Some linkages need the servo's arm at an exact angle in neutral, and this spare, one in each of 20,000 boxes a year, should let the buyer come within 1.5 degrees of any angle just by refitting it and cutting away what is in the way. The shaft has a 25-tooth spline, 5.9 mm across and 3 mm long, and an M2.5 screw with a head 4.5 mm across; the roof is 3 mm below the shaft's end. Links sit 8 to 12 mm from the axis and the stall torque is 0.88 N m.

One arm on 25 teeth can only be set in steps of 14.4 degrees. Six even arms stand 60 degrees apart, which is 4 1/6 teeth, so each arm falls a sixth of a tooth from the last. Choosing the arm gives steps of 2.4 degrees, and no angle is more than 1.2 away. The buyer snips off the other five.

That calls for a plastic that cuts with pliers yet holds a link, and PA6-GF30, injection moulded, does both. All arms are alike, 1.6 thick, with holes at 7, 9.7 and 12.4. At stall, 71 N at the last hole gives about 38 MPa beside the first.

The arms are 8.8 wide at the root and run into each other round the hub, with 0.5 radii in the corners. The socket is 2.7 deep and grips the teeth by 0.02.

CAD program (CadQuery, mm):

```python
"""Six-arm horn."""

import math
import cadquery as cq

# 25T servo spline
SPLINE_MODULE, SPLINE_TEETH, SPLINE_THINNING, SPLINE_PRESSURE_ANGLE, SPLINE_D = 0.22, 25, 0.015, 30, 5.9
HORN_H, HORN_T, HUB_D, SOCKET_DEPTH, SOCKET_MINOR_D = 4.4, 1.6, 8.2, 2.7, 5.3
SOCKET_PLAY, SOCKET_GRIP = 0.02, 0.02     # clear of the spline's tips, and tight on each tooth's flanks: a push fit
HORN_HOLE_D, HORN_BORE_D, RECESS_D, RECESS_DEPTH = 1.3, 2.7, 4.7, 0.8
CROWN_D0, CROWN_D1, CROWN_DEPTH, CROWN_RIBS, CROWN_RIB_W = 5.6, 7.2, 0.4, 8, 0.35
HUB_BLEND, EJECTOR_D, EJECTOR_DEPTH = 0.3, 2.2, 0.05
ARM_REACH, ARM_ROOT, ARM_TIP, ARM_HOLES = 14.5, 8.8, 4.2, (7, 9.7, 12.4)


def level(z):
    return cq.Workplane("XY", origin=(0, 0, z))


def polar(r, angle):
    return r * math.cos(angle), r * math.sin(angle)


def half_tooth(r):
    """Half the angle that an involute tooth spans at radius r; radial inside the base circle."""
    alpha = math.radians(SPLINE_PRESSURE_ANGLE)
    pitch_r = SPLINE_MODULE * SPLINE_TEETH / 2
    base_r = pitch_r * math.cos(alpha)
    here = math.acos(base_r / max(r, base_r))
    thickness = SPLINE_MODULE * math.pi / 2 - SPLINE_THINNING
    return thickness / (2 * pitch_r) + math.tan(alpha) - alpha - math.tan(here) + here


def teeth(tip, root, play=0):
    """A toothed outline with its first tooth on +x, between the radii root and tip."""
    middle = 0.55 * root + 0.45 * tip
    step = 2 * math.pi / SPLINE_TEETH

    def at(r, side, tooth):
        return polar(r, tooth * step + side * (half_tooth(r) + play / r))

    outline = level(0).moveTo(*at(root, -1, 0))
    for k in range(SPLINE_TEETH):
        outline = (
            outline.threePointArc(at(middle, -1, k), at(tip, -1, k))
            .threePointArc(at(tip, 0, k), at(tip, 1, k))
            .threePointArc(at(middle, 1, k), at(root, 1, k))
            .threePointArc(at(root, 0, k + 0.5), at(root, -1, k + 1))
        )
    return outline.close()


arms = 6
root_radius = 0.5
ejectors = [(HUB_D / 2 + 1.5, angle) for angle in (20, 140, 260)]

# Star: each arm's flanks run tangent into its round tip and meet the next arm's in a notch
centre = ARM_REACH - ARM_TIP / 2
lean = math.acos((ARM_ROOT - ARM_TIP) / 2 / centre)
x1, y1 = polar(ARM_TIP / 2, lean)
tip_radius, tip_angle = math.hypot(centre + x1, y1), math.atan2(y1, centre + x1)
half_step = math.pi / arms
notch = ARM_ROOT / 2 / math.cos(lean - half_step)

star = level(HORN_H - HORN_T).moveTo(*polar(notch, -half_step))
for k in range(arms):
    angle = 2 * k * half_step
    star = (
        star.lineTo(*polar(tip_radius, angle - tip_angle))
        .threePointArc(polar(ARM_REACH, angle), polar(tip_radius, angle + tip_angle))
        .lineTo(*polar(notch, angle + half_step))
    )
star = (
    star.close()
    .extrude(HORN_T)
    .edges("|Z")
    .filter(lambda e: math.hypot(e.Center().x, e.Center().y) < notch + 0.1)
    .fillet(root_radius)
    .faces(">Z").edges().chamfer(0.15)
)

# Hub
hub = level(0).circle(HUB_D / 2).extrude(HORN_H - HORN_T).faces("<Z").edges().chamfer(0.3)
part = (
    star.union(hub)
    .edges("%CIRCLE")
    .filter(lambda e: abs(e.radius() - HUB_D / 2) < 0.01 and abs(e.Center().z - (HORN_H - HORN_T)) < 1e-3)
    .fillet(HUB_BLEND)
)
part = part.cut(
    level(HORN_H - HORN_T)
    .pushPoints([polar(r, math.radians(angle)) for r, angle in ejectors])
    .circle(EJECTOR_D / 2)
    .extrude(EJECTOR_DEPTH)
)

# Splined socket with a lead-in, and the screw's bore
socket = teeth(tip=SPLINE_D / 2 + SOCKET_PLAY, root=SOCKET_MINOR_D / 2, play=-SOCKET_GRIP / 2)
part = part.cut(socket.extrude(SOCKET_DEPTH))
part = part.cut(cq.Workplane(obj=cq.Solid.makeCone(SPLINE_D / 2 + 0.1, SOCKET_MINOR_D / 2 - 0.1, 0.4)))
part = part.cut(level(0).circle(HORN_BORE_D / 2).extrude(HORN_H))

# Holes along the arms
part = part.cut(
    level(HORN_H)
    .pushPoints([polar(r, 2 * k * half_step) for k in range(arms) for r in ARM_HOLES])
    .circle(HORN_HOLE_D / 2)
    .extrude(-HORN_T)
)

# Screw recess inside a ribbed crown
part = part.cut(level(HORN_H).circle(RECESS_D / 2).extrude(-RECESS_DEPTH))
ribs = (
    level(HORN_H)
    .polarArray(CROWN_D0 / 2, 0, 360, CROWN_RIBS)
    .rect(CROWN_D1 - CROWN_D0 + 1, CROWN_RIB_W)
    .extrude(-CROWN_DEPTH)
)
crown = level(HORN_H).circle(CROWN_D1 / 2).circle(CROWN_D0 / 2).extrude(-CROWN_DEPTH).cut(ribs)

result = part.cut(crown)
```
